For each front corner of a driverless truck we need the shelf from which a safety scanner hangs. It also ties the corner's loose pieces into one unit.

Origin: the corner of the truck's outer faces. "In" is the distance from the side face, "back" from the nose face. The scanner takes two M6 screws from above, at 100.8 in, 55.8 back and at 52.8 in, 103.8 back. Its plug faces away from the corner, and the cable rises 109 in, 112 back. The corner guard is 5 mm thick with an inside radius of 40 mm. It ends 187 back and 179 in. The front post, 8 mm thick, stands 5 to 13 back, from 155 to 212 in. The side post stands 8 to 16 in, from 175 to 232 back. An upright toe post ends under the shelf, 27 to 35 in and 202 to 232 back.

Scanner 0.7 kg, plus about 2 kg of toe guard on the toe post. The scanner's aim must survive knocks. 800 a year, dry halls.

Everything here meets in one horizontal plane, so a flat plate can touch the guard, both posts and the toe post at once. I laser cut it from 6 mm S355 and weld it to them. The cut edges locate the guard and the front and side posts in plan, and no bend can spoil the scanner's aim. A welding jig holds the plate level, sets the heights and places the toe post, which no edge touches.

The outer edge follows the inside of the guard with the same 40 mm radius, which gives a long weld round the corner. It steps back by 8 mm behind the front post and in by 11 mm beside the side post, so each post lies against an edge. At the rear the plate runs on to 239 back and covers the toe post's whole top.

The inner edge cuts diagonally across the corner and leaves the way up behind the scanner open for its cable. The plug itself goes in under the plate, which reaches 19 mm past the scanner's back. Two 6.6 mm holes, 68 mm apart, take the scanner's M6 screws. The same plate, turned over, serves the other side, because nothing on it has a top or a bottom.

The model, in CadQuery:

```python
"""Scanner shelf, drawn where it sits in the truck: x from the truck's middle, so that "in" is 417 - x; y back from the nose face; z from the middle of the plate's thickness."""

import math
import cadquery as cq

HALF, WALL_T = 417, 8
INNER = HALF - WALL_T
BAND_T = 5
GUARD_R = 40
POST_T = 8
POST_W = 57
POST_X = 220
POST_Y = 217
TOE_POST_X = 382
SCANNER_AT = (360, 60)
SCANNER_HOLES = [(-34, -28), (34, -28)]


def sin(degrees):
    return math.sin(math.radians(degrees))


def cos(degrees):
    return math.cos(math.radians(degrees))


CLEAR = {3: 3.4, 4: 4.5, 5: 5.5, 6: 6.6, 8: 9, 10: 11, 12: 13.5}
POST_EDGE = 15


def scanner_screws():
    return [(SCANNER_AT[0] + x * cos(45) + y * sin(45), SCANNER_AT[1] + x * sin(45) - y * cos(45)) for x, y in SCANNER_HOLES]


SHELF_T = 6


def make_scanner_shelf():
    front, back, inside = POST_X - POST_EDGE + POST_W, POST_Y + POST_EDGE - POST_W, HALF - BAND_T
    outline = [
        (front - 22, BAND_T + POST_T),
        (front, BAND_T + POST_T),
        (front, BAND_T),
        (inside, BAND_T),
        (inside, back),
        (INNER - POST_T, back),
        (INNER - POST_T, POST_Y + POST_EDGE + 7),
        (TOE_POST_X - 8, POST_Y + POST_EDGE + 7),
        (345, 128),
        (front - 22, 24),
    ]
    return (
        cq.Workplane("XY")
        .polyline(outline)
        .close()
        .extrude(SHELF_T / 2, both=True)
        .edges(cq.selectors.NearestToPointSelector((inside, BAND_T, 0)))
        .fillet(GUARD_R)
        .edges(cq.selectors.NearestToPointSelector((345, 128, 0)))
        .fillet(20)
        .faces(">Z")
        .workplane(origin=(0, 0, 0))
        .pushPoints(scanner_screws())
        .hole(CLEAR[6])
    )


result = make_scanner_shelf()
```
